When a delivery robot's curved door turns shut, the foot of its closing edge must be caught so that nobody can pull or push that corner in or out. This piece does that, dry and quietly.

Work from the door's turning axis and the deck's surface; angles are from the robot's front towards its right. The door's wall is 3 mm thick, radius 182.2 to 185.2 at the foot, and its foot runs 2 mm above the deck. It arrives from the front at 60° a second, and its edge stops at 52°. The corner may be pulled outward with 50 N.

The deck has M3 threads at 56°, radii 177 and 190.5, and reaches out to radius 195. The compartment's flat side wall stands 127.3 mm to the side of the axis, and the outer shell at radius 201. One per robot, 2,000 a year.

Catching a moving edge calls for a fork, and a dry sliding fork for acetal. It is cut by laser from 6 mm sheet, since the whole shape is flat, and then drilled.

The slot follows the door's circle from radius 181.5 to 186, so the 3 mm wall has about 0.7 mm on each side. It begins at 48 degrees and ends at 53.5, which is 1.5 degrees past the door's edge: the door never strikes the end. The foot dips 4 mm into the 6 mm thickness.

Both prongs are 9 mm wide and have tips rounded to 4 mm, which lead the door in if it hangs slightly off. A 50 N pull at the very tip, 17.6 mm from the slot's end, gives 50 × 17.6 / (6 × 9² / 6) = 11 MPa, low for acetal.

Behind the slot the piece runs on to 60 degrees, and two M3 screws hold it there, one in line with each prong.

CAD program (CadQuery, mm):

```python
"""Door shoe."""

from math import cos, radians, sin
import cadquery as cq

CLEAR = {3: 3.4, 4: 4.5, 5: 5.5, 6: 6.6}  # clearance holes; a hole of the nominal size is tapped
RAIL_R, RAIL_SLOT, RAIL_T = (172.5, 195), (181.5, 186), 6  # the door's foot runs in the slot with 0.7 on each side
SHOE_ANGLES = (-48, -53.5, -60)


def polar(r, angle):
    """A point at an angle from the front (-Y), toward the robot's left; angles toward its right are negative."""
    return r * sin(radians(angle)), -r * cos(radians(angle))


SHOE_SCREWS = [polar((edge + slot) / 2, -56) for edge, slot in zip(RAIL_R, RAIL_SLOT)]

mouth, slot_end, end = SHOE_ANGLES
middle, slot_middle = (mouth + end) / 2, (mouth + slot_end) / 2

part = (
    cq.Workplane("XY")
    .moveTo(*polar(RAIL_R[0], mouth))
    .threePointArc(polar(RAIL_R[0], middle), polar(RAIL_R[0], end))
    .lineTo(*polar(RAIL_R[1], end))
    .threePointArc(polar(RAIL_R[1], middle), polar(RAIL_R[1], mouth))
    .lineTo(*polar(RAIL_SLOT[1], mouth))
    .threePointArc(polar(RAIL_SLOT[1], slot_middle), polar(RAIL_SLOT[1], slot_end))
    .lineTo(*polar(RAIL_SLOT[0], slot_end))
    .threePointArc(polar(RAIL_SLOT[0], slot_middle), polar(RAIL_SLOT[0], mouth))
    .close()
    .extrude(RAIL_T)
)

# the four corners at the mouth are the frontmost
part = part.edges("|Z").sort(lambda e: e.Center().y)[4:].fillet(2)
part = part.edges("|Z").sort(lambda e: e.Center().y)[:4].fillet(4)

result = (
    part.faces(">Z")
    .workplane(origin=(0, 0, 0))
    .pushPoints(SHOE_SCREWS)
    .hole(CLEAR[3])
)
```
